- Holds an ionising nozzle in the top of a wafer dryer's bowl, where it removes static charge.
- Datum: the bowl's axis.
- Bowl: 316L, 290 mm outside and 286 mm bore, with a hole of 20.2 mm at its highest point.
- Nozzle: thread M16 x 1, 12 mm long. A captive O-ring under its hexagon (25.4 mm over corners) needs a flat face. The tip reaches 18 mm below that face, and should stand about 4 mm inside the bore.
- A rotor of 270 mm diameter turns in the bowl.
- Deionised water and warm nitrogen inside; nothing may rust, shed particles or leak.
- Load: only the 45 g nozzle and the spanner.
- 80 a year.

The 2 mm wall of the bowl is too thin to hold an M16 thread, so the nozzle needs a collar. It is turned from 316L bar, which welds to the bowl and can be electropolished with it.

A spigot of 20 mm, 2 mm long, centres the collar in the bowl's hole and ends level with the top of the bore. Above it the collar widens to 28 mm and rests on the outside of the bowl. The bowl curves away by 0.7 mm at the collar's edge, a gap that the weld fills. Inside, a slit of 0.1 mm is left round the spigot, where water and polishing acid would lodge. So the spigot's end is welded to the bore all round as well, before polishing, and the thread is tapped after welding.

The collar stands 12 mm high. That takes the nozzle's whole thread and puts its tip 145 + 12 - 18 = 139 mm from the axis: 4 mm inside the bore, and 4 mm clear of the rotor's largest radius. The top face is wider than the nozzle's hexagon, so the O-ring has a full flat seat.

The model, in build123d:

```python
"""Emitter boss, the collar for the ionising nozzle. z = 0 is the top of the bowl's outside, 145 mm above the bowl's axis; z points up, out of the bowl."""

from build123d import *

BOWL_WALL = 2
BOSS_HOLE, BOSS_H, EMITTER_THREAD = 20, 12, (16, 1)


def turn(profile, mode=Mode.ADD):
    """Revolves (radius, z) about z."""
    with BuildSketch(Plane.XZ) as section:
        Polygon(*profile, align=None)
    revolve(section.sketch, Axis.Z, mode=mode)


bore = EMITTER_THREAD[0] / 2
with BuildPart() as socket:
    turn([(bore, -BOWL_WALL), (BOSS_HOLE / 2, -BOWL_WALL), (BOSS_HOLE / 2, 0), (14, 0), (14, BOSS_H - 0.5), (13.5, BOSS_H), (bore, BOSS_H)])

result = socket.part
```
